A toy robot's jaws need teeth that a child can push in and pull out. Each goes into a round hole of 4.9 mm in a flat face. Four of the six holes in a toy go through a wall about 1.3 mm thick, with free room behind; the other two are 7.8 mm deep, with a recess at the mouth 6.1 mm across and 0.8 mm deep. The closest holes are 8 mm apart. Fingers will touch and tug the teeth, so nothing may be sharp. The toys use 300,000 a year.

Holes 8 mm apart leave room for a base 7.8 mm square, so that neighbours stand in a closed row without jamming. From there two slopes rise to a ridge 6.4 mm up. It reads as a fang from the side, but the ridge is 1 mm wide and blunt to the finger.

Below is a stud, 3.9 mm long and 4.8 mm across, so it slides in freely. Two ribs bring it to 4.98 mm and make the grip, 0.08 mm tight in the hole. The stud is hollow, and its wall springs between the ribs, so the tightness needn't be held to a hundredth.

The same bore runs on 3 mm into the tooth, tapering, which thins the thickest part from about 4.9 to 3.3 mm and lessens the sink on the slopes, though a faint mark may remain. In ABS the mould parts at the base, with one core for stud and bore and no slides.

A tooth that has been pulled out is only 10.3 mm long, and a small child could choke on it. No change of shape cures that, so the toy must be marked as unsuitable for children under three. The tooth's slopes are at most 7.8 mm wide, too small for a warning that a buyer would notice, so the tooth stays plain and the marking is asked of the designer of the toy's box. Where it is seen before buying, the box is to carry the crossed-out 0-3 sign, at least 10 mm across, and the words "Warning: choking hazard, small parts. Not for children under three years."

The part in CadQuery (millimetres):

```python
"""Tooth. A double slope on z = 0 with its ridge along x, and a stud below."""

from math import radians, tan
import cadquery as cq

BEAM_T = 7.8
HOLE = 4.9
GRIP = 0.04
PIN_RIB, RIB_ARC = HOLE + 2 * GRIP, 90  # size over the stud's two ribs, and the degrees that each rib spans
STUD_D = 4.8
STUD_BORE = 2.7
LEAD_IN = 0.3
DRAFT = 0.6
SLOPE = tan(radians(DRAFT))


def stud(length):
    """A hollow stud from z = 0 up. It grips a pin hole with two ribs, between which its wall springs."""
    r = STUD_D / 2
    peg = (
        cq.Workplane("XZ")
        .polyline([(STUD_BORE / 2, 0), (r, 0), (r - SLOPE * length, length), (STUD_BORE / 2 + SLOPE * length, length)])
        .close()
        .revolve(360, (0, 0, 0), (0, 1, 0))
    )
    rib = (
        cq.Workplane("XZ")
        .polyline([(r - 0.1, 0), (PIN_RIB / 2, 0), (PIN_RIB / 2, length - LEAD_IN), (r - 0.1, length)])
        .close()
        .revolve(RIB_ARC, (0, 0, 0), (0, 1, 0))
    )
    for turn in (0, 180):
        peg = peg.union(rib.rotate((0, 0, 0), (0, 0, 1), turn - RIB_ARC / 2))
    return peg


half = BEAM_T / 2
piece = (
    cq.Workplane("XY")
    .rect(BEAM_T, BEAM_T)
    .workplane(offset=0.6)
    .rect(BEAM_T - 0.04, BEAM_T - 0.04)
    .workplane(offset=6.4 - 0.6)
    .rect(BEAM_T - 0.2, 1)
    .loft(ruled=True)
    .union(stud(half).rotate((0, 0, 0), (1, 0, 0), 180))
    .cut(cq.Workplane(obj=cq.Solid.makeCone(STUD_BORE / 2, 0.9, 3)))
)

result = piece
```
